- Horizontal bar in the side wall of a machine guard. It closes the top of the lower window and ties the wall to the machine's base.
- It fits between two uprights 1,100 mm apart. Each has a 9 mm hole for an M8 screw on the bar's centre line.
- A 40 mm square crossbar lies directly on top.
- Below: a 5 mm pane in rubber edging, 9 mm thick and up to 12 mm deep.
- A strut from the base butts against the inner side, 70 mm from the bar's middle. It has an M8 thread in its end, and its screw comes from outside. The head may not stand out.
- Load: someone leaning on the wall, taken as 500 N at the strut.
- Indoors. Two per machine, 24 a year.

I use 40 × 40 slotted profile in 6063, sawn to 1,100. It lies flush under the crossbar, and its lower slot is 12 deep, enough for the pane's edging.

Its centre bore is already the size for M8, so both ends are simply tapped, 22 deep. The uprights' screws pull them tight against the sawn faces, with no brackets in the corners.

The strut gets one 9 mm cross hole, 70 from the middle. A counterbore 15 wide and 12 deep sinks the head to the slot's floor, where it bears on the solid core. A lean inward pushes the bar straight onto the strut's end, so the screw is loaded only when the wall is pulled outward. 500 N is light for M8.

The one hole is off centre. The section is the same on all four sides, so the bar can be turned to suit either wall.

The model, in CadQuery:

```python
"""Sill, drawn with the wall's outer side up (+Z). X runs along the bar from its middle."""

import cadquery as cq

TAP_DRILL = {3: 2.5, 4: 3.3, 5: 4.2, 6: 5, 8: 6.8, 10: 8.5, 12: 10.2, 16: 14}
CLEARANCE = {3: 3.4, 4: 4.5, 5: 5.5, 6: 6.6, 8: 9, 10: 11, 12: 13.5}
COUNTERBORE = {3: 6.5, 4: 8, 5: 9.5, 6: 11, 8: 15, 10: 18, 12: 20}
EDGE_BREAK = 0.3
PROFILE = 40
SLOT_W = 8.3
SLOT_DEPTH = 12
WINDOW_W = 1100
WINDOW_Y = 190
STRUT_Y = 260


def symmetric(half):
    return half + [(-x, y) for x, y in reversed(half)]


def profile_outline():
    h, lip, floor = PROFILE / 2, PROFILE / 2 - 4, PROFILE / 2 - SLOT_DEPTH
    face = symmetric([(h - 1.5, h), (SLOT_W / 2, h), (SLOT_W / 2, lip), (10, lip), (10, floor + 5), (5, floor)])
    return [(x * c - y * s, x * s + y * c) for c, s in ((1, 0), (0, 1), (-1, 0), (0, -1)) for x, y in face]


def profile(x0, x1):
    return (
        cq.Workplane("YZ", origin=(x0, 0, 0))
        .polyline(profile_outline())
        .close()
        .circle(TAP_DRILL[8] / 2)
        .extrude(x1 - x0)
        .faces("<X or >X")
        .edges()
        .chamfer(EDGE_BREAK)  # the sawn ends are deburred by hand where no program does it
    )


sill = (
    profile(-WINDOW_W / 2, WINDOW_W / 2)
    .faces("<X")
    .workplane()
    .hole(8, 22)
    .faces(">X")
    .workplane()
    .hole(8, 22)
    .copyWorkplane(cq.Workplane("XY", origin=(0, 0, PROFILE / 2)))
    .pushPoints([(STRUT_Y - WINDOW_Y, 0)])
    .cboreHole(CLEARANCE[8], COUNTERBORE[8], SLOT_DEPTH, PROFILE)
)

result = sill
```
